We need the rear half of a lid over an aircraft's battery bay, 60 a year. Take positions aft from its front face, where it is glued to the front half, and up from the belly line. The outside continues the fuselage: 124 mm wide with its crown at 130 mm in front, 126 mm and 128 mm at the rear. The opening's side edges fall from 84 mm up to 81 mm at 82 mm aft. The rear edge then slants up and aft, toward a point at 99.5 mm, 140 mm up. Inside the side edges the opening is 107 to 110 mm wide. A spring catch sits under the crown against a flat 124.9 mm up: its housing is 11 mm wide, from 21 mm ahead of the knob to 9 mm behind. The knob, 4 × 12 mm, stands at 83 mm and slides 5 mm forward. Fingers press on the lid, and it lies in the sun.

A light shell is enough here, as only air and fingers load it. It is printed in ASA, which stands the sun, with a 0.8 mm skin that follows the fuselage. It stands on its front face, where a rib 5 mm wide and 1.2 mm thick gives both a flat foot on the printer and a surface for the glue.

Along each side a thin lip reaches 2.5 mm below the edge, with 0.3 mm of play to the opening, so the lid can't wander sideways. The lip stops 12 mm before the slanted edge begins. At that rear edge the gap is 0.5 mm.

The crown is curved but the catch needs a flat. The shell is therefore filled down to 124.9 mm over a width of about 40 mm, and the filling rises at 41° in front, which is 49° from the printer's bed as the lid stands there, so that it prints without support. The slot for the knob is 4.6 × 17 mm: the knob's 12 mm plus its 5 mm of travel.

CAD program (FreeCAD, mm):

```python
"""Front hatch aft. y runs aft, with the lid's front face at y = -120; z runs up from the belly line."""

import math
import FreeCAD as App
import Part
from FreeCAD import Vector

SKIN = 0.8  # two beads; all skins and webs
POD = [(-356, 44, 100, 23), (-325, 50, 111, 17), (-270, 56, 123, 10), (-200, 59, 129, 3), (-120, 62, 130, 0), (-60, 63, 130, 1),
       (-20, 63, 128, 6), (10, 61, 121, 11), (42, 58, 111, 16), (80, 55, 105, 21), (120, 52, 106, 26), (170, 49, 111, 31),
       (216, 47, 112, 35), (290, 42, 108, 40), (364, 38, 104, 45), (420, 34, 101, 50), (470, 31, 99.5, 54), (520, 29, 99, 56), (578, 28, 98.5, 56)]
POD_Y = -120
CENTRE_Y = -20
RAMP, SILL_FRONT, SILL_REAR, SLANT = (-344, 120), (-311, 90), (-38, 81), (-20.5, 140)  # y, z of the front hatch's edge
SILL = [(-321.5, 26), (-311, 39), (-270, 45.5), (-200, 50), (-120, 53.5), (-38, 55)]  # y, half width of the opening
LIP_DEEP = 2.5
HATCH_GAP = 0.5
CATCHES = [(-37, 124.9), (171, 106.8)]  # y of each knob, z of the pad under it
KNOB, CATCH_TRAVEL = (4, 12, 10), 5
HOUSING_WALL, HOUSING_FRONT = 1.2, -20


def fair(rows, at):
    """The row at that place, on curves that pass through the given rows and never overshoot them."""
    k = min(max(sum(row[0] <= at for row in rows) - 1, 0), len(rows) - 2)
    step = rows[k + 1][0] - rows[k][0]
    t, out = (at - rows[k][0]) / step, []
    for column in range(1, len(rows[0])):
        rates = [(b[column] - a[column]) / (b[0] - a[0]) for a, b in zip(rows, rows[1:])]
        slopes = [rates[0], *(2 * p * q / (p + q) if p * q > 0 else 0 for p, q in zip(rates, rates[1:])), rates[-1]]
        out.append((1 + 2 * t) * (1 - t) ** 2 * rows[k][column] + t * t * (3 - 2 * t) * rows[k + 1][column]
                   + step * t * (1 - t) * ((1 - t) * slopes[k] - t * slopes[k + 1]))
    return out


def steps(start, end, count):
    return [start + (end - start) * k / count for k in range(count + 1)]


def tan(degrees):
    return math.tan(math.radians(degrees))


def block(x=(-1000, 1000), y=(-1000, 1000), z=(-200, 400)):
    (x0, x1), (y0, y1), (z0, z1) = sorted(x), sorted(y), sorted(z)
    return Part.makeBox(x1 - x0, y1 - y0, z1 - z0, Vector(x0, y0, z0))


def across(points, x):
    """An outline of y, z points, drawn out along x."""
    corners = [Vector(x[0], y, z) for y, z in points]
    return Part.Face(Part.makePolygon(corners + corners[:1])).extrude(Vector(x[1] - x[0], 0, 0))


def upright(points, z):
    """An outline of x, y points, drawn out along z."""
    corners = [Vector(x, y, z[0]) for x, y in points]
    return Part.Face(Part.makePolygon(corners + corners[:1])).extrude(Vector(0, 0, z[1] - z[0]))


def plan(rows, grow=0.0):
    """The x, y outline of rows (y, half width)."""
    return [(w + grow, y) for y, w in rows] + [(-w - grow, y) for y, w in reversed(rows)]


def hoop(y, inset=0.0, at=None):
    """The fuselage's section at y, drawn at y or at another place."""
    here, next_to = fair(POD, y), fair(POD, y + 0.1)
    width, crown, belly = (v + way * inset * math.hypot(1, (n - v) / 0.1) for v, n, way in zip(here, next_to, (-1, -1, 1)))
    high = (crown - belly) / 2
    point = lambda a: Vector(width * math.sin(a), y if at is None else at, belly + high * (1 - math.cos(a)))
    handle = lambda a: Vector(width * math.cos(a), 0, high * math.sin(a)) * (4 / 3 * tan(22.5))
    turns = [math.radians(a) for a in range(45, 410, 90)]
    edges = []
    for a, b in zip(turns, turns[1:]):
        curve = Part.BezierCurve()
        curve.setPoles([point(a), point(a) + handle(a), point(b) - handle(b), point(b)])
        edges.append(curve.toShape())
    return Part.Wire(edges)


def pod(y0, y1, inset=0.0):
    """The fuselage's body; with inset, the room inside it, which runs past both ends."""
    past = 1 if inset else 0
    hoops = [hoop(y, inset) for y in steps(y0 - past, y1 + past, max(round((y1 - y0) / 24), 5))]
    return Part.makeLoft(hoops, True, False, False, 8)


def oval(y, inset, y0, y1):
    return Part.Face(hoop(y, inset, at=y0)).extrude(Vector(0, y1 - y0, 0))


def bed_frame(y, way, width, thickness):
    """A flat glue frame at the end that stands on the printer's bed; way leads into the segment."""
    return block(y=(y - 2 * way, y + way * thickness)).cut(oval(y, width, y - 9, y + 9))


def hatch_cut(ramp=0.0, sill=0.0, slant=0.0):
    """All that lies above the front hatch's edge; ramp and slant move its ends aft, sill lifts its sides."""
    fall = (SILL_REAR[1] - SILL_FRONT[1]) / (SILL_REAR[0] - SILL_FRONT[0])
    moved = lambda p, aft: (p[0] + aft, p[1] + sill + aft * fall)
    return across([moved(RAMP, ramp), moved(SILL_FRONT, ramp), moved(SILL_REAR, slant), moved(SLANT, slant), (RAMP[0], SLANT[1] + sill)], (-80, 80))


def catch_pad(y, z, half, aft):
    """The flat under a hatch that takes the catch's housing; its front rises at 41 degrees."""
    front = y + HOUSING_FRONT - HOUSING_WALL - 0.5
    return across([(front - 8, z + 7), (front, z), (y + aft, z), (y + aft, z + 7)], (-half, half))


def knob_slot(y, z):
    return block((-KNOB[0] / 2 - 0.3, KNOB[0] / 2 + 0.3), (y - KNOB[1] / 2 - CATCH_TRAVEL, y + KNOB[1] / 2), (z - 1, z + 20))


def front_hatch(y0, y1, way, pads=()):
    """One half of the front hatch: skin, a rib at the joint, and a flange with a lip along each sill."""
    gabled = [(-314, 6.8), (-276, 44.3), *SILL[2:], (0, SILL[-1][1])]
    room = pod(y0, y1, SKIN)
    room = room.common(hatch_cut(ramp=2.2, sill=0.9, slant=20).fuse(upright(plan(gabled, -1.3), (70, 100))).removeSplitter())
    room = room.cut(bed_frame(POD_Y, way, 5, 1.2))
    for pad in pads:
        room = room.cut(pad)

    lip = upright(plan(SILL[2:], -0.3), (60, 100))
    lip = lip.cut(upright(plan([(-280, SILL[2][1]), *SILL[2:], (0, SILL[-1][1])], -1.25), (60, 100)))
    lip = lip.common(hatch_cut(sill=-LIP_DEEP).cut(hatch_cut(sill=0.5)))
    lip = lip.common(block(y=(y0, min(y1, SILL_REAR[0] - 12))))

    hatch = pod(y0, y1).common(hatch_cut(ramp=2 * HATCH_GAP, slant=-HATCH_GAP))
    return hatch.cut(room).fuse(lip).removeSplitter()


def make_front_hatch_aft():
    hatch = front_hatch(POD_Y, CENTRE_Y, 1, [catch_pad(*CATCHES[0], half=30, aft=20)])
    return hatch.cut(knob_slot(*CATCHES[0])).removeSplitter()


result = make_front_hatch_aft()
Part.show(result)
```
